This is the front half of a robot's forearm: a standing shell in which a 60 mm steel tube turns the wrist. Distances run forward from the joint with the rear half, which is 137 mm across there and has an 86 mm centring bore 6 mm deep, eight M8 screws coming from behind on a 104 mm circle, and a sliding hole for a 6 mm dowel at radius 52, on the right as one looks forward and midway between two screws. A ball bearing, 65 × 100 × 18, sits from 343 to 361 mm and a lip seal, 95 × 110 × 10, from 373 to 383. The wrist turns from 385 mm on, and a gauge blade across that gap, on the same side as the dowel, sets its zero. The bearing carries about 450 N at rest. The air inside warms and must breathe. The shell passes a door that leaves 100 mm round its axis; dusty hall; 300 a year.

The work is to hold a bearing about 350 mm out, stiffly and with little mass. I choose a tapered tube in A356, sand-cast upright with the flange up. Its outside narrows from 137 to 124 mm, which also helps the pattern to draw.

The wall is 7 mm. At the joint the bearing's load gives about 0.16 kN·m, and on that ring under 2 MPa, so strength does not set the wall.

An inner flange 18 mm thick takes the M8 threads, so no screw shows outside. A spigot, 86 mm across and 5 mm long, centres the joint, and the dowel is pressed in here.

The bearing and seal seats are bored from the front. The bearing's outer ring is tight and stops on a shoulder 10 mm thick; 7 mm of metal stays round the seal.

A spot-faced M12 × 1 hole on top takes a vent plug. A 4 mm wide notch in the front face receives the gauge blade.

CAD program (build123d, mm):

```python
"""Forearm nose. X runs rearward along its axis, Y to the right as one looks forward, and Z up.
The joint with the rear half is at x = -565, and the front face at x = -949."""

import math
from collections import namedtuple
from functools import cache
from build123d import *

FOREARM_L = 1050  # from the elbow's axis, at x = 0, to the axis on which the wrist tilts
LEAD_IN = 0.5
PITCH = {3: 0.5, 4: 0.7, 5: 0.8, 6: 1, 8: 1.25, 10: 1.5, 12: 1.75, 16: 2}
PILOT_PLAY = 0.03
RING_PRESS = 0.02
ZERO_NOTCH = (4, 3)
WAYS = {"+X": (1, 0, 0), "-X": (-1, 0, 0), "+Y": (0, 1, 0), "-Y": (0, -1, 0), "+Z": (0, 0, 1), "-Z": (0, 0, -1)}
Ring = namedtuple("Ring", "count m pcd start", defaults=(None,))  # a bolt circle; it starts half a step from the x of its face
Holes = namedtuple("Holes", "on spots kind d depth pitch", defaults=(None,))  # kind: drill, flat, point, ream, tap or tap through
Seat = namedtuple("Seat", "on steps")  # a stepped bore: (diameter, depth) from the face inward
Dowel = namedtuple("Dowel", "d length r")  # ISO 2338 m6, so far from the axis along the x of its face; one half is pressed in, the other slides


def face(way, x=0, y=0, z=0):
    """A face of a piece; its z points out of the metal."""
    return Plane((x, y, z), x_dir=(0, 1, 0) if "X" in way else (1, 0, 0), z_dir=WAYS[way])


def polar(radius, angle):
    return radius * math.cos(math.radians(angle)), radius * math.sin(math.radians(angle))


def circle(ring):
    start = 180 / ring.count if ring.start is None else ring.start
    return [polar(ring.pcd / 2, start + 360 * k / ring.count) for k in range(ring.count)]


def tapped(on, ring, depth, kind="tap"):
    return Holes(on, circle(ring), kind, ring.m, depth)


def dowel_seat(on, dowel, press=0):
    return Holes(on, [(dowel.r, 0)], "ream", dowel.d - press, dowel.length / 2)


def pilot(d):
    """The radius of a pilot for a seat."""
    return (d - PILOT_PLAY) / 2


MIDDLE = [(0, 0)]
Bearing = namedtuple("Bearing", "bore outside width")  # also lip seals
B6013 = Bearing(65, 100, 18)
NOSE_SEAL = Bearing(95, 110, 10)
FRONT_BEARING_Z = 24
HOUSING_X = 100  # rear face of the wrist housing, from the axis on which the wrist tilts
NOSE_X = HOUSING_X + 1 - FOREARM_L
ROOT_X = -190
ROOT_R = 75
NOSE_R = 62
FOREARM_WALL = 7
RIB_END = -560
FOREARM_NOSE = face("-X", NOSE_X)
SPLIT_X = RIB_END - 5  # the joint: the forearm is two castings that meet where the ribs of the rear one end, so that each stands under the mill's spindle
SPLIT_BORE = 76
SPLIT_PILOT = 86
SPLIT_PILOT_L = 5
SPLIT_NUT_T = 18
SPLIT_SCREWS = Ring(8, 8, 104)
SPLIT_DOWEL = Dowel(6, 16, 52)
NOSE_SPLIT = face("+X", SPLIT_X)
SPLIT_TAPS = tapped(NOSE_SPLIT, SPLIT_SCREWS, SPLIT_NUT_T, "tap through")
SPLIT_DOWEL_SEAT = dowel_seat(NOSE_SPLIT, SPLIT_DOWEL)
NOSE_SEAT = Seat(FOREARM_NOSE, ((NOSE_SEAL.outside, NOSE_SEAL.width + 1), (B6013.outside - RING_PRESS, FRONT_BEARING_Z + B6013.width - 1), (90, FRONT_BEARING_Z + B6013.width + 9)))
Notch = namedtuple("Notch", "on r angle")  # it runs outward from a radius
NOSE_NOTCH = Notch(FOREARM_NOSE, 60, 0)
VENT_SPOT = Holes(face("+Z", NOSE_X + 66, 0, NOSE_R + 3), MIDDLE, "flat", 24, 3)
VENT_HOLE = Holes(VENT_SPOT.on.offset(-VENT_SPOT.depth), MIDDLE, "tap through", 12, 8, 1)


def outline(on, points):
    """A closed sketch through points (u, v); a third number rounds that corner."""
    turning = sum(a[0] * b[1] - a[1] * b[0] for a, b in zip(points, [*points[1:], points[0]]))
    sketch = Face(Wire.make_polygon([p[:2] for p in points[::1 if turning > 0 else -1]]))
    for u, v, radius in (p for p in points if len(p) > 2 and p[2]):
        sketch = sketch.fillet_2d(radius, [min(sketch.vertices(), key=lambda corner: math.dist((corner.X, corner.Y), (u, v)))])
    return on * sketch


def broken(points):
    """Replaces each corner (radius, height, size) of a turned profile by a chamfer of that size."""
    out = []
    for before, here, after in zip(points[-1:] + points[:-1], points, points[1:] + points[:1]):
        if len(here) == 2:
            out.append(here)
            continue
        for other in (before, after):
            share = here[2] / math.dist(here[:2], other[:2])
            out.append(tuple(a + (b - a) * share for a, b in zip(here[:2], other[:2])))
    return out


def beside(on):
    """The plane of a profile that turns about the z of a face."""
    return Plane(on.origin, x_dir=on.x_dir, z_dir=-on.y_dir)


def turned(profile, on=Plane.XY):
    return Solid.revolve(outline(beside(on), profile), 360, Axis(on.origin, on.z_dir))


def spin(profile, on=Plane.XY, mode=Mode.ADD):
    """Revolves a profile (radius, height, corner radius) about the z of a face."""
    revolve(outline(beside(on), profile), Axis(on.origin, on.z_dir), mode=mode)


def lathe(profile, on=Plane.XY, mode=Mode.ADD):
    spin(broken(list(profile)), on, mode)


def bore(*seats):
    """Stepped bores, each step with its lead-in."""
    for on, steps in seats:
        profile, top = [(0, 0)], 0
        for d, depth in steps:
            profile += [(d / 2 + LEAD_IN, -top), (d / 2, -top - LEAD_IN), (d / 2, -depth)]
            top = depth
        spin(profile + [(0, -top)], on, Mode.SUBTRACT)


def drill(*patterns):
    """Hole patterns. A blind thread is drilled three pitches deeper."""
    holes = []
    for on, spots, kind, d, depth, pitch in patterns:
        pitch, past = pitch or PITCH.get(d), 3 * (kind == "tap through")
        floor = [((d - pitch) / 2, -depth), ((d - pitch) / 2, -depth - 3 * pitch)] if kind == "tap" else []
        profile = [(0, past), (d / 2, past), (d / 2, -depth - past), *floor]
        hole = turned(profile + [(0, profile[-1][1] - 0.3 * d * (kind == "point"))])
        holes += [on.location * Pos(*spot) * hole for spot in spots]
    add(holes, mode=Mode.SUBTRACT)


def notch(*notches):
    width, depth = ZERO_NOTCH
    for on, r, angle in notches:
        extrude(on * Rot(0, 0, angle - 90) * Pos(0, r + 5) * key_outline(Plane.XY, width, width + 10), depth, dir=-on.z_dir, mode=Mode.SUBTRACT)


ALONG_X = face("+X")


def forearm_r(x):
    return ROOT_R + (NOSE_R - ROOT_R) * (x - ROOT_X) / (NOSE_X - ROOT_X)


@cache
def nose_skin():
    r, end = pilot(SPLIT_PILOT), SPLIT_X + SPLIT_PILOT_L
    with BuildPart() as skin:
        lathe([(0, end), (r, end, LEAD_IN), (r, SPLIT_X), (forearm_r(SPLIT_X), SPLIT_X), (NOSE_R, NOSE_X), (0, NOSE_X)], ALONG_X)
    return skin.part


@cache
def nose_room():
    """The bore"""
    rear, front, end = SPLIT_X - SPLIT_NUT_T, NOSE_X + NOSE_SEAT.steps[-1][1], SPLIT_X + SPLIT_PILOT_L
    with BuildPart() as room:
        spin([(0, end), (SPLIT_BORE / 2 - 1, end), (SPLIT_BORE / 2 - 1, rear, 3), (forearm_r(rear) - FOREARM_WALL, rear, 4),
              (forearm_r(front) - FOREARM_WALL, front, 6), (42, front), (42, NOSE_X), (0, NOSE_X)], ALONG_X)
    return room.part


def key_outline(on, width, length):
    return on * Face(Wire([Edge.make_line((width / 2, (width - length) / 2), (width / 2, (length - width) / 2)), Edge.make_three_point_arc((width / 2, (length - width) / 2), (0, length / 2), (-width / 2, (length - width) / 2)),
                           Edge.make_line((-width / 2, (length - width) / 2), (-width / 2, (width - length) / 2)), Edge.make_three_point_arc((-width / 2, (width - length) / 2), (0, -length / 2), (width / 2, (width - length) / 2))]))


with BuildPart() as nose:
    add(nose_skin())
    add(nose_room(), mode=Mode.SUBTRACT)
    bore(NOSE_SEAT)
    drill(SPLIT_TAPS, SPLIT_DOWEL_SEAT, VENT_SPOT, VENT_HOLE)
    notch(NOSE_NOTCH)

result = nose.part
```
